The push rod of an electric cylinder, 600 a year. It carries 9.8 kN in push or pull. Datum: its seat in the piston, z outward.

- Piston: M36 x 1.5 thread, 16 deep below the seat; above the seat a 40 mm pilot, 4 deep.
- Head: bronze bush of 40 mm bore and a polyurethane wiper. With the rod fully in, the head's outer face is at z = 254, and the rod's end must stay outside it.
- Rod end: M32 x 1.5 stub, 20 long, with a 38 mm collar.
- Inside: a turning screw, 25 mm across, with a plastic support of 29.7 mm that slides in the rod. Fully in, the screw's tip is at z = 228.

The rod slides at up to 250 mm/s. Air trapped inside it must get out into the barrel just beyond the piston. Workshop dust settles on it.

The screw and its support fix the inside at 30 mm and the bush fixes the outside at 40, so I start from honed C45 tube. It is threaded at both ends, ground and hard-chromed, because wiper and bush need a hard, smooth surface. The outside is drawn at 39.9 mm to leave room for the chrome.

From seat to outer end it is 255 mm, so 1 mm still stands out when it is fully in. With the 15 mm thread the length is 270.

The weakest place is the relief behind the M36 thread: 33.6 over 30 mm is 180 mm², or 55 MPa when pulling 9.8 kN. When pushing, the shoulder sits on the piston and spares the thread. The inner thread is cut 23 deep for the 20 mm stub.

Two 3 mm holes, 9 mm above the seat, let the air out clear of the pilot.

CAD program (FreeCAD, mm):

```python
"""Rod; z = 0 is its inner end, 15 below its seat in the piston."""

import FreeCAD as App
import Part
from FreeCAD import Vector

edge, lead_in = 0.5, 1  # broken edges; chamfer of the M36 thread
rod_d, rod_play = 40, 0.1  # the play leaves room for the chrome
rod_l, rod_bore = 270, 30
rod_thread = 36
rod_thread_l = 15
relief_l = 3
relief_h = 1.2
rod_air_d, rod_air_z = 3, 24
stub_thread = 32
stub_tap = 23


def section(*corners):
    """The half section of a round piece, from (diameter, height) corners."""
    points = [Vector(d / 2, 0, z) for d, z in corners]
    return Part.Face(Part.makePolygon(points + points[:1]))


d, neck, run_out = rod_d - rod_play, rod_thread - 2 * relief_h, rod_l - stub_tap
half = section((rod_bore + 2 * edge, 0), (rod_thread - 2 * lead_in, 0), (rod_thread, lead_in), (rod_thread, rod_thread_l - relief_l), (neck, rod_thread_l - relief_l), (neck, rod_thread_l),
               (d, rod_thread_l), (d, rod_l - edge), (d - 2 * edge, rod_l), (stub_thread + 2 * edge, rod_l), (stub_thread, rod_l - edge), (stub_thread, run_out),
               (stub_thread + edge, run_out), (stub_thread + edge, run_out - relief_l), (rod_bore, run_out - relief_l), (rod_bore, edge))
rod = half.revolve(Vector(0, 0, 0), Vector(0, 0, 1), 360)
# Air holes
air_l = rod_d + 2
rod = rod.cut(Part.makeCylinder(rod_air_d / 2, air_l, Vector(0, -air_l / 2, rod_air_z), Vector(0, 1, 0)))

result = rod
Part.show(result)
```
